The spring balancer of a heavy robot arm hangs between two side pivots and swings through about 40°; each pivot carries 17 kN across its axis, and 3,000 are needed a year. Outward from the machined boss on the balancer, the pivot meets a 60 mm seat sunk 5 mm into the boss with an M16 thread in its floor, a seal for a 60 mm shaft from 9 to 17 mm, and a roller bearing of 45 mm bore from 20 to 43 mm. A 5 mm washer and an M16 screw close the outer end, and the pivot goes in from outside after the balancer is hung in its cradle, in a gritty booth.

Since it goes in last, the pivot must be a loose piece, no thicker than the 60 mm that seat and seal allow. It is turned from 42CrMo4 in two diameters, with a 17.5 mm bore for the screw.

- **Inner step:** 59.88 mm across and 25 mm long. It centres in the 60 mm seat with 0.12 mm of play, carries the seal's lip and ends as the bearing's shoulder.
- **Journal:** 45.02 mm, a light press in the bearing. It is 22.8 mm long, 0.2 mm less than the bearing is wide, so the washer clamps the ring and not the stub.

The load acts at the bearing's middle, 31.5 mm from the boss: 17,000 × 31.5 = 536 Nm, or about 26 MPa in the large step. At the journal's root the lever is 11.5 mm, which gives 22 MPa. Both are low, so the seal and bearing sizes set the diameters, and the stub needs no heat treatment for strength. The seal does need it: its lip rubs on the large step in grit, which would wear a groove in soft steel and let the grit into the bearing. So the step is induction hardened to 55 HRC from 7 to 19 mm outward of the boss, 2 mm past the seal at each end, and the lip's track is then ground to 59.88 mm without lead.

The model, in FreeCAD:

```python
"""Pivot stub. z runs outward along the pivot's axis from the middle of the balancer; the machined boss is at z = 188."""

import FreeCAD as App
import Part
from FreeCAD import Vector

LEAD = 0.6  # lead-in chamfer of seats and shaft ends
TIGHT = 0.02  # interference of a press fit
SPIGOT_PLAY = 0.12  # of a turned spigot in a milled seat

TRUNNION_FACE = 188
STUB_D = 60
CRADLE_OUT = TRUNNION_FACE + 68

PIVOT_BEARING_Y = CRADLE_OUT - 48
# For the seal's lip, the large step is induction hardened to 55 HRC from z = 195 to 207, then ground there without lead
start = TRUNNION_FACE - 5
end = PIVOT_BEARING_Y + 22.8
spigot_r = (STUB_D - SPIGOT_PLAY) / 2
bearing_r = (45 + TIGHT) / 2
bore_r = 17.5 / 2

# The (radius, z) line of the stepped shaft and its bore, with a lead-in on each edge that stands out
profile = [
    (spigot_r - LEAD, start),
    (spigot_r, start + LEAD),
    (spigot_r, PIVOT_BEARING_Y - LEAD),
    (spigot_r - LEAD, PIVOT_BEARING_Y),
    (bearing_r, PIVOT_BEARING_Y),
    (bearing_r, end - LEAD),
    (bearing_r - LEAD, end),
    (bore_r + LEAD, end),
    (bore_r, end - LEAD),
    (bore_r, start + LEAD),
    (bore_r + LEAD, start),
]
points = [Vector(r, 0, z) for r, z in profile]
half = Part.Face(Part.makePolygon(points + points[:1]))

result = half.revolve(Vector(0, 0, 0), Vector(0, 0, 1), 360)
Part.show(result)
```
